Twenty small pivots' worth of bearing go into each robot hand, 10,000 a year, all to one drawing.

Each sits in an aluminium cheek 1.6 mm thick or a little more, in a hole reamed to 3.5 mm. The cheek's flat face round the hole is 5.0 mm across. A hardened, ground steel pin of 2.47 mm turns in it. Ten links carry two of these bearings each. Nine are 5.6 mm wide and work in a fork with 6.4 mm between its cheeks; the tenth is 10.2 mm wide between plates 11 mm apart. The bearings must also keep aluminium from rubbing on aluminium there.

Load is up to 150 N on each, slow swinging through about 90°, greased at assembly, dry and indoors.

Slow swinging under a high load suits a plain bearing. I choose phosphor bronze: 150 N on 2.5 x 1.65 mm of bore is 36 MPa, which it bears with grease against a hardened pin.

The sleeve is 1.6 mm long, so it never stands out into the space behind the cheek. Outside it measures 3.52 mm, a light press in the 3.5 mm hole, with a 0.3 mm lead-in at the far end. The bore is 2.5 mm, for 0.03 mm of play on the pin. The press closes it by about 0.01 mm, a third of that play, so the bush is pressed in on a sizing arbor that brings the bore back to 2.5 mm.

A flange does two jobs: it stops the press and takes the side thrust. At 0.35 mm thick, two of them fill 6.3 of the fork's 6.4 mm. At 4.6 mm across it stays on the cheek's flat face. The bore is countersunk on the flange side, where the pin enters.

Everything is round and on one axis, so it is turned and reamed from bar.

The part in build123d (millimetres):

```python
"""Bush."""

import cmath
import math
from build123d import *

def polar(radius, degrees):
    return cmath.rect(radius, math.radians(degrees))


PIVOT = 2.5
LEAD_IN = 0.3
BUSH_D, BUSH_PRESS, BUSH_RIM, FLANGE_T = 3.5, 0.02, 0.55, 0.35
SLIT = 2.4
FORK_W = 5.6


def xy(point):
    return (point.real, point.imag)


def heading(point):
    return math.degrees(cmath.phase(point))


def face_of(corners):
    """A face from corners (start, middle, end of an arc), with straight lines between them."""
    edges = []
    for (start, middle, end), (following, _, _) in zip(corners, corners[1:] + corners[:1]):
        if abs(end - start) > 1e-6:
            edges.append(Edge.make_three_point_arc(xy(start), xy(middle), xy(end)))
        if abs(following - end) > 1e-6:
            edges.append(Edge.make_line(xy(end), xy(following)))
    face = Face(Wire(edges))
    return face if face.normal_at().Z > 0 else -face


def outline(*corners):
    """A polygon of corners (u, v), or (u, v, radius) where they are rounded."""
    points, arcs = [complex(*corner[:2]) for corner in corners], []
    for k, (point, corner) in enumerate(zip(points, corners)):
        back, on = (polar(1, heading(other - point)) for other in (points[k - 1], points[(k + 1) % len(points)]))
        radius, half = (*corner, 0)[2], abs(cmath.phase(on / back)) / 2
        reach, rise = radius / math.tan(half), radius / math.sin(half) - radius
        arcs.append((point + back * reach, point + polar(rise, heading(back + on)), point + on * reach))
    return face_of(arcs)


def peg(at, way, diameter, length, draft=0):
    """A round boss or hole that starts at a point, and with draft widens on its way."""
    plane, wider = Plane(origin=at, z_dir=way), length * math.tan(math.radians(draft))
    if draft:
        return Solid.make_cone(diameter / 2, diameter / 2 + wider, length, plane)
    return Solid.make_cylinder(diameter / 2, length, plane)


def cut(*shapes):
    for shape in shapes:
        add(shape, mode=Mode.SUBTRACT)


Z = Vector(0, 0, 1)


def ring_section(*points):
    """A turned profile of points (diameter, z), revolved about z."""
    add(Solid.revolve(Plane.XZ * outline(*[(d / 2, z) for d, z in points]), 360, Axis.Z))


length = (FORK_W - SLIT) / 2
bore = PIVOT
seat = BUSH_D

outside, rim = seat + BUSH_PRESS, seat + 2 * BUSH_RIM
with BuildPart() as turned:
    flange = [(bore, -FLANGE_T), (rim, -FLANGE_T), (rim, 0), (outside, 0)]
    ring_section(*flange, (outside, length - LEAD_IN), (outside - LEAD_IN, length), (bore, length))
    cut(peg((0, 0, LEAD_IN - FLANGE_T), -Z, bore, 1, 45))

result = turned.part
```
